- A soft edge along one side of an indoor robot's base, where it brushes past beds and door frames.
- Measured from the robot's axis at floor level, x outward:
- Carrier: fixed steel plate 5 thick, top at height 79, from y = -108 to 108. Its edge follows the outer contour 7.1 inside it; its inner edge is at x = 240 for most of the length. Two round spacers of diameter 14 stand on it at x = 228, y = ±98.
- Outer contour: an arc of radius 1,545 through x = 267, continued by the neighbouring lengths, which fill heights 60 to 84.
- Those neighbours start at y = ±115 and slide 4 mm toward this piece when hit. A hit on one corner also turns them by half a degree, which brings the end on that side 4.3 mm nearer.
- The body shell starts at height 85.
- It is wiped with disinfectant, scraped, and trodden on with 400 N.
- Quantity: 600 a year.

The piece has to cover a steel edge, look continuous with its neighbours and survive scraping and wiping. EPDM stands up to disinfectant and is pressed in a simple two-part mould, which 600 a year can pay for.

The section is an angle. A wall 7 mm thick hangs in front of the carrier's edge from height 84 down to 60. A top flange, just under 5 mm thick, reaches 22 mm inward from the contour. It lies on the carrier and is bonded there, so a foot presses the joint together and the plate carries the load.

The outer edges are rounded by 4 mm, so they don't catch on furniture. The mould parts just above the lower rounding.

The length is 221 mm. Each end covers the carrier's corner by 2.5 mm and stands 4.5 from the sliding neighbour, which still leaves 0.5 when that one is pressed fully and straight, and almost 0.2 when a hit on its corner turns it too.

The model, in CadQuery:

```python
"""Side bumper."""

import cadquery as cq

SEAM = 1
BOND = 0.1
BUMPER_Z, BUMPER_TOP = 60, 84
BUMPER = (267, 270, 127, 130, 134)
BUMPER_SPLIT, BUMPER_TRAVEL, BUMPER_EDGE = 113, 4, 4
BUMPER_WALL = 7
BUMPER_W = 22
GUIDE_Z = 79
FAR = 400
SWEEP = 10  # degrees of crown, a little longer than the bumper


def crown_radius(half, along, across, r):
    """Radius of the arc that joins two corner arcs and reaches out to half."""
    return ((half - along) ** 2 + across**2 - r**2) / (2 * (half - along - r))


SIDE_UNDERSIDE = GUIDE_Z + BOND / 2


def bumper_length(wall, underside, keep):
    """A length of the rubber rim: an angle whose top wall is bonded on its carrier, and stays 6.8 clear of the spacers that stand there."""
    a, _, cx, cy, r = BUMPER
    axis = a - crown_radius(a, cx, cy, r)
    return (
        cq.Workplane("XZ")
        .moveTo(a - BUMPER_W, BUMPER_TOP)
        .lineTo(a - BUMPER_EDGE, BUMPER_TOP)
        .tangentArcPoint((a, BUMPER_TOP - BUMPER_EDGE), relative=False)
        .lineTo(a, BUMPER_Z + BUMPER_EDGE)
        .tangentArcPoint((a - BUMPER_EDGE, BUMPER_Z), relative=False)
        .lineTo(a - wall, BUMPER_Z)
        .lineTo(a - wall, underside)
        .lineTo(a - BUMPER_W, underside)
        .close()
        .revolve(SWEEP, (axis, 0, 0), (axis, 1, 0))
        .rotate((axis, 0, 0), (axis, 0, 1), -SWEEP / 2)
        .intersect(keep)
    )


half = BUMPER_SPLIT - BUMPER_TRAVEL / 2 - SEAM / 2

result = bumper_length(
    BUMPER_WALL,
    SIDE_UNDERSIDE,
    cq.Workplane("XY").box(FAR, 2 * half, FAR, centered=(False, True, False)),
)
```
